Design the fixed wall that divides a vane actuator's chamber and stops the vane. Datum: shaft axis, chamber middle, and the line from the axis through the wall's pin.

The bore is Ø35, with floors at ±14.5 and R1 corners; the shaft's hub is Ø12. The pin is Ø4, 12.1 out, fixed at both ends. The vane, 6 thick over its pads, must stop at 45° each side of the line. Air enters through the bore by 2 mm holes, 6.5 each side of the line, and must get behind a stopped vane.

A rubber frame seals the wall all round. It needs a groove 1.7 wide with its bottom 1.3 from hub, bore and floors, and passes the pin on one side.

Air pushes sideways with 334 N; the pads push with 435 N, through the pin. We build 2,000 a year.

A wedge follows from the two stop positions: flanks at 45°, set back 3 mm for half the vane. It is 14 mm wide. Its outer corners are notched back to 11, so the air holes, which begin 5.5 from the line, open beside it.

I mould it in glass-filled PBT, which is stiff and takes up little water. That matters at the back, which has only 0.04 mm to the bore at half length and so keeps the wedge from turning on its pin. A resin that swelled 1% would use up that play.

The mould parts at half length, with 0.5° of draft each way. A parting line under the seal would leak, so the grooves in nose and back are milled afterwards, straight through. The end grooves are moulded, with a half ring round the pin.

The hole is reamed to 4.02 and keeps 2.1 mm of resin to the back groove. The nose stays at least 0.3 off the hub, and the ends 0.2 off the floors.

The model, in build123d:

```python
"""Stopper."""

from math import radians, sin, tan
from build123d import *

BORE_D = 35
CHAMBER_L = 29
BORE_CORNER_R = 1
SWING = 270
HUB_D = 12
RUBBER_DEPTH = 1.3  # as fitted
BUMPER_T = 6  # over both pads
BLADE_L = CHAMBER_L - 2 * RUBBER_DEPTH
BLADE_R = BORE_D / 2 - RUBBER_DEPTH
BACK_PLAY = 0.04  # the back bears on the bore and keeps the stopper from turning
NOSE_PLAY = 0.3  # only the seal touches the hub
NOSE_RELIEF = 0.5  # clears the blade's root while a bumper is squeezed
NOSE_LAND = 0.3  # on each side of the groove
FLOOR_PLAY = 0.2
BACK_CORNER_R = 0.5
STOPPER_W = 14  # over the flanks
STOPPER_LAND = 1
STOPPER_BACK_W = 11  # between the air notches
DRAFT = 0.5
PIN_D = 4  # ISO 8734, hardened; a thinner one bends and overloads the ends of the stopper's hole
PIN_X = 12.1  # from the axis, midway between the shaft bearing's Ø16 seat, behind the floor, and the groove in the stopper's back
PIN_SLIP_D = PIN_D + 0.02  # reamed, so that the stopper slips over its pin
GROOVE_W = 1.7
NOTCH_R = 1
FLOOR = CHAMBER_L / 2
STOP_ANGLE = (360 - SWING) / 2  # from the stopper's middle to the vane's, at either end


def corners(sketch, *points):
    """The sketch's vertices at these points."""
    return [sketch.vertices().sort_by_distance((*point, 0))[0] for point in points]


def stopper_wedge():
    """The stopper's moulded outside, drafted both ways from half its length."""
    apex = BUMPER_T / 2 / sin(radians(STOP_ANGLE))
    nose = HUB_D / 2 + NOSE_PLAY
    wing = apex + STOPPER_W / 2 / tan(radians(STOP_ANGLE))
    notch = wing + STOPPER_LAND + (STOPPER_W - STOPPER_BACK_W) / 2 * tan(radians(STOP_ANGLE))
    with BuildPart() as stopper:
        # Wedge along +x, with air notches at its outer corners
        with BuildSketch() as outline:
            Polygon(
                (nose, 0),
                (BORE_D / 2, 0),
                (BORE_D / 2, STOPPER_BACK_W / 2),
                (notch, STOPPER_BACK_W / 2),
                (wing + STOPPER_LAND, STOPPER_W / 2),
                (wing, STOPPER_W / 2),
                (nose + NOSE_RELIEF, (nose + NOSE_RELIEF - apex) * tan(radians(STOP_ANGLE))),
                (nose, GROOVE_W / 2 + NOSE_LAND),
                align=None,
            )
            mirror(about=Plane.XZ)
            Circle(BORE_D / 2 - BACK_PLAY, mode=Mode.INTERSECT)
            for side in (-1, 1):
                fillet(corners(outline, (notch, side * STOPPER_BACK_W / 2)), NOTCH_R)
                fillet(corners(outline, (BORE_D / 2, side * STOPPER_BACK_W / 2)), BACK_CORNER_R)
        extrude(amount=FLOOR - FLOOR_PLAY)
        draft(stopper.faces().filter_by(Plane.XY, reverse=True), Plane.XY, DRAFT)
        # Chamfer that clears the bore's corner
        with BuildSketch(Plane.XZ):
            Polygon((BORE_D / 2, FLOOR - BORE_CORNER_R), (BORE_D / 2, FLOOR), (BORE_D / 2 - BORE_CORNER_R, FLOOR), align=None)
        revolve(axis=Axis.Z, mode=Mode.SUBTRACT)
        # Seal groove across the end, round one side of the pin
        with BuildSketch(Plane.XY.offset(BLADE_L / 2)):
            with Locations((PIN_X, 0)):
                Circle(PIN_D / 2 + GROOVE_W)
                Rectangle(BORE_D, BORE_D, align=(Align.CENTER, Align.MAX), mode=Mode.SUBTRACT)
                Rectangle(BORE_D / 2, GROOVE_W)
        extrude(amount=RUBBER_DEPTH, mode=Mode.SUBTRACT)
        mirror(about=Plane.XY)
    return stopper.part


wedge = stopper_wedge()
with BuildPart() as stopper:
    add(wedge)
    # Seal grooves in nose and back: milled, straight and free of the parting line
    with BuildSketch():
        Rectangle(HUB_D + 2 * RUBBER_DEPTH, GROOVE_W)
        with Locations((BLADE_R, 0)):
            Rectangle(HUB_D, GROOVE_W, align=(Align.MIN, Align.CENTER))
    extrude(amount=FLOOR, both=True, mode=Mode.SUBTRACT)
    with Locations((PIN_X, 0, 0)):
        Hole(PIN_SLIP_D / 2)

result = stopper.part
```
